Two equal side pieces connect a motor tiller's handlebar to its height joint. Design one that fits either side. Datum: the joint's axis; x forward, y up, in mm, at the normal setting.
- A round boss of 22 diameter passes through at the axis.
- The handlebar, a 22 mm steel tube, crosses at (-62, 11). It is laid in from behind and joined for good.
- On one side a toothed disc that holds the height is joined to the piece, so that side alone may carry the whole moment.
- The column falls forward from the axis at 25°. Under it, 50 along, stands a stop plate that reaches from 4 to 24 below the column's centre line. The piece must meet it when the loosened handle has dropped 48°.
- Load: 300 N downward on the grips, up to 516 from the tube joint's front edge.
- Outdoors; 8,000 a year.

One side may have to carry everything, so I size the plate for the full moment: 300 N x 0.516 m = 155 Nm just ahead of the tube. There it is 44 mm deep, and at 4 mm thick its modulus is 4 x 44² / 6 = 1,290 mm³. That gives 120 MPa, about half the yield of S235.

The tube lies in an open half-round saddle of 22.2 mm diameter. It can be laid in from behind, after the handlebar is bent, and the saddle places it for welding. Round the joint's axis the plate has a radius of 29 mm, with a 22.4 mm hole for the boss.

A tail runs down to 59 mm below the axis. It swings forward as the handle drops, and meets the stop at 48 degrees. A 10 mm hole is cut in the tail. The plate is flat, so one laser-cut part suits both sides. It is welded, then powder-coated.

The model, in FreeCAD:

```python
"""Handle cheek."""

import math
import FreeCAD as App
import Part
from FreeCAD import Vector


def polar(centre, radius, angle):
    a = math.radians(angle)
    return Vector(centre[0] + radius * math.cos(a), centre[1] + radius * math.sin(a), 0)


def heading(a, b):
    return math.degrees(math.atan2(b[1] - a[1], b[0] - a[0]))


frame_t = 4
pivot_at = (-388, 541)
clamp_d = 22
handle_d = 22
handle_at = (-450, 552)


def wrap(circles):
    """The outline of a string laid anticlockwise round circles (centre, radius)."""
    pairs = list(zip(circles, circles[1:] + circles[:1]))
    ways = [heading(a, b) - math.degrees(math.acos((ra - rb) / math.dist(a, b))) for (a, ra), (b, rb) in pairs]
    edges = []
    for ((a, ra), (b, rb)), way, onward in zip(pairs, ways, ways[1:] + ways[:1]):
        arc = (onward - way) % 360
        start = polar(b, rb, way)
        edges.append(Part.LineSegment(polar(a, ra, way), start).toShape())
        edges.append(Part.Arc(start, polar(b, rb, way + arc / 2), polar(b, rb, way + arc)).toShape())
    return Part.Wire(edges)


seat = (handle_at[0] - pivot_at[0], handle_at[1] - pivot_at[1])

outline = wrap([
    ((0, 0), 29),
    ((seat[0] + 6, seat[1] + 11), 5),
    ((seat[0] + 4, seat[1] - 12), 5),
    ((-14, -56), 3),
    ((8, -34), 4),
])
cheek = Part.Face(outline).extrude(Vector(0, 0, frame_t))

result = (
    cheek
    .cut(Part.makeCylinder(handle_d / 2 + 0.1, frame_t, Vector(seat[0], seat[1], 0)))
    .cut(Part.makeCylinder((clamp_d + 0.4) / 2, frame_t))
    .cut(Part.makeCylinder(10 / 2, frame_t, Vector(-14, -38, 0)))
)
Part.show(result)
```
